Please design the hinge piece inside an artificial fingertip. It turns on the end joint, is pulled round by a link, and carries a plastic fingertip shell that must come off for replacement. Origin at the end joint's axis, x toward the tip, y away from the palm.

It turns on a 3 mm pin between two side plates 7.7 mm apart. A link with a 3 mm long bush works on a 2 mm dowel, 6 mm long, at (1.2, −6.7). Behind the joint a housing leaves 3.5 mm radius about the axis, and 2.8 mm round the dowel as the tip curls by 56°. The shell slides on from the front and is held from below by an M2 screw at x = 10. Its socket has room to x = 13.15, between y = 2.75 and y = −1.35.

The fingertip takes 30 N at x = 15, which puts 80 N in the link. Sweat and rain reach it. Yearly need: 120.

This piece needs two accurate parallel holes, a slot and a small thread, all under load. I mill it from 6061-T6 and anodise it against sweat.

It is 7.4 mm wide, which leaves 0.15 mm to each side plate. The hub has a 2.8 mm radius, inside the housing's 3.5, and the lug round the dowel has 2.4, inside its 2.8. A 3.3 mm slot takes the link's bush and leaves two cheeks of 2.05 mm that support the dowel on both sides.

Forward runs a flat tang, 3.8 mm thick, ending at x = 13. The shell slides over it, and an M2 thread through it takes the screw. At the tang's root the fingertip load gives about 30 × 7.5 / 17.8 = 13 MPa, far below the alloy's 276. Both pin holes are reamed slightly over: 0.03 mm for the coating on the running hole, and 0.07 for coating and retaining compound round the dowel.

The model, in CadQuery:

```python
"""Tip carrier."""

import math
import cadquery as cq

LUG_ARM, LUG_ANGLE = 6.8, -80  # on the tip carrier
STRUT_GAP = 11.6
LINK_T = 1.5
HUB_R = 2.8
LUG_R = 2.4
BLEND_R = 2.6
SHORT_PIN = (3, 2.2)
LEAD_IN = 0.3
LUG_PIN = (2, 6)
BOND_ROOM, COAT_ROOM = 0.07, 0.03  # reamed over: for anodising and retaining compound round a dowel, and for anodising alone
BUSH_LONG = 3
SHIM_T = 0.3
SIDE_PLAY = 0.15
FORK_PLAY = 0.3
TANG_TOP, TANG_BOTTOM, TANG_ROOT, TANG_END, TANG_FORK, TIP_SCREW_X = 2.6, -1.2, 6.5, 13, 4.4, 10
M2 = 2
MIDDLE_WIDE = STRUT_GAP - 2 * (SHIM_T + SIDE_PLAY)
LINK_GAP = MIDDLE_WIDE - 2 * LINK_T
CARRIER_WIDE = LINK_GAP - 2 * SIDE_PLAY
FORK_GAP = BUSH_LONG + FORK_PLAY


def polar(radius, degrees):
    angle = math.radians(degrees)
    return complex(radius * math.cos(angle), radius * math.sin(angle))


def heading(point):
    return math.degrees(math.atan2(point.imag, point.real))


def xy(point):
    return point.real, point.imag


LUG = polar(LUG_ARM, LUG_ANGLE)


def tangent(a, b):
    """The straight from one station to the next. A station is x, y and a radius: + turns left round it, - right, 0 is a point."""
    start, end = complex(*a[:2]), complex(*b[:2])
    lean = math.degrees(math.asin((b[2] - a[2]) / abs(end - start)))
    way = (end - start) / abs(end - start) * polar(1, -lean)
    return start - 1j * way * a[2], end - 1j * way * b[2], way


def course(stations):
    """A closed path round stations: for each straight its start, end and direction, and the radius and angle of the turn after it."""
    ends = stations[1:] + stations[:1]
    runs = [tangent(a, b) for a, b in zip(stations, ends)]
    legs = []
    for run, following, (_, _, radius) in zip(runs, runs[1:] + runs[:1], ends):
        turn = math.copysign(heading(following[2] / run[2]) * math.copysign(1, radius) % 360, radius) if radius else 0
        legs.append((*run, radius, turn))
    return legs


def outline(workplane, stations):
    """The closed path round the stations, drawn on a workplane."""
    legs = course(stations)
    path = workplane.moveTo(*xy(legs[0][0]))
    for _, end, way, radius, turn in legs:
        path = path.lineTo(*xy(end))
        if turn:
            centre = end + 1j * way * radius
            path = path.threePointArc(*[xy(centre + (end - centre) * polar(1, turn * part)) for part in (0.5, 1)])
    return path.close()


def make_block(stations, wide, holes):
    """A side profile with its pin holes, each with a lead-in at both ends."""
    block = outline(cq.Workplane("XY", origin=(0, 0, -wide / 2)), stations).extrude(wide)
    for point, d in holes:
        block = block.faces(">Z").workplane(origin=(0, 0, 0)).pushPoints([xy(point)]).hole(d)
    # only the rims of the holes are full circles
    return block.faces("|Z").edges("%CIRCLE").filter(lambda e: e.IsClosed()).chamfer(LEAD_IN)


CARRIER_LINE = [
    (0, 0, HUB_R),
    (*xy(LUG), LUG_R),
    (TANG_ROOT + 1, TANG_BOTTOM - BLEND_R, -BLEND_R),
    (TANG_END - 1, TANG_BOTTOM + 1, 1),
    (TANG_END - 1, TANG_TOP - 1, 1),
    (TANG_ROOT, TANG_TOP + 10, -10),
]
CARRIER_HOLES = [(0j, SHORT_PIN[0] + COAT_ROOM), (LUG, LUG_PIN[0] + BOND_ROOM)]

# the slot for the link and its bush
slot = cq.Workplane("XY", origin=(TANG_FORK - 2 * LUG_ARM, 0, 0)).box(
    2 * LUG_ARM, 4 * LUG_ARM, FORK_GAP, centered=(False, True, True)
)
tip_screw = cq.Workplane("XZ", origin=(TIP_SCREW_X, 0, 0)).circle(M2 / 2).extrude(2 * TANG_TOP, both=True)

result = make_block(CARRIER_LINE, CARRIER_WIDE, CARRIER_HOLES).cut(slot).cut(tip_screw)
```
